A robot joint reads its output angle at the rear, while the output flange is at the front. This part brings the angle through the hollow gear shafts between them. Heights are from the floor of its hole in the flange.

- Flange: aluminium, with a hole 2.47 mm in diameter and 5 mm deep. No slip is allowed here, as it would falsify the angle.
- From 28.1 to 43.1 mm it passes a shaft with a 2.8 mm bore that turns at up to 2412 rpm.
- From 43.6 to 46.2 mm a ball bearing of 2.5 mm bore, fixed in that rotor, steadies it. For repairs the rotor must slide off over the free end.
- At 50.8 mm it carries a removable brass cap, tapped M2 and 4 mm deep, which holds the sensor magnet.
- Load: bearing friction and the tightening of the cap.
- 600 a year.

One diameter serves the whole length. At 2.49 mm the rod is 0.02 mm over the flange's hole, for a press fit, slides in the 2.5 mm bearing, and has 0.15 mm of air all round inside the fast shaft. That gap is small, so the rod is centreless ground to be straight and round.

I choose 303 stainless because it turns well and is hardly magnetic, so it doesn't draw the field of the magnet at its end.

At 50.8 mm the rod steps down to an M2 thread. The shoulder sets the cap's height, and with it the sensor's air gap. The end is 3.5 mm long, so it stops 0.5 mm short of the bottom of the cap's thread. A relief 1.1 mm wide behind the thread lets the cap seat squarely. The thread is narrower than the rod, so the rotor lifts off once the cap is unscrewed. A 0.5 mm chamfer leads the other end into the flange.

The model, in build123d:

```python
"""Encoder rod."""

import math
from build123d import *

EDGE = 0.3  # broken edges and lead-ins
LEAD = 0.5  # lead-in of the end that is pressed into the flange
ROD_BEARING = (2.5, 6, 2.6)  # 682X, shielded
FLANGE_PROUD = 1
FRONT_H = 6
BAND_H = 9
ROD_FLOOR = 2.5
DRUM_H = 25
NECK_H = 11
SPIGOT_H = 2
SEAM = 0.1
PLATE_T = 6
SEAT_H = 2
WELL_H = 5.2
ROD_D = ROD_BEARING[0] - 0.01  # it slides in its bearing
ROD_THREAD, ROD_TIP_H, ROD_RELIEF = 2, 3.5, (1.1, 0.3)
CAP_H = 5.5
SENSOR_ROOM = 2  # chip and air gap under the board
POST_H = 8
Z_FRONT = FLANGE_PROUD
Z_RING = Z_FRONT + FRONT_H
Z_HOUSING = Z_RING + BAND_H
Z_SEAM = Z_HOUSING + NECK_H + DRUM_H
Z_PLATE = Z_SEAM - SPIGOT_H
Z_WELL = Z_PLATE + PLATE_T + SEAT_H - WELL_H
Z_BOARD = Z_WELL + POST_H
Z_CAP = Z_BOARD - SENSOR_ROOM - CAP_H
ROD_SHOULDER = Z_CAP - ROD_FLOOR


def chamfered(corners):
    """The points of a section, with its chamfers cut."""
    points = []
    for k, corner in enumerate(corners):
        here = corner[:2]
        if len(corner) == 2:
            points.append(here)
            continue
        for other in (corners[k - 1][:2], corners[(k + 1) % len(corners)][:2]):
            share = corner[2] / math.dist(here, other)
            points.append(tuple(a + (b - a) * share for a, b in zip(here, other)))
    return points


def section(corners):
    with BuildSketch(Plane.XZ, mode=Mode.PRIVATE) as sketch:
        Polygon(*chamfered(corners), align=None)
    return sketch.sketch


tip, top, (relief_w, relief_h) = ROD_THREAD / 2, ROD_SHOULDER + ROD_TIP_H, ROD_RELIEF
with BuildPart() as rod:
    revolve(section([(0, 0), (ROD_D / 2, 0, LEAD), (ROD_D / 2, ROD_SHOULDER, SEAM), (tip - relief_h, ROD_SHOULDER), (tip - relief_h, ROD_SHOULDER + relief_w),
                     (tip, ROD_SHOULDER + relief_w), (tip, top, EDGE), (0, top)]), Axis.Z)

result = rod.part
```
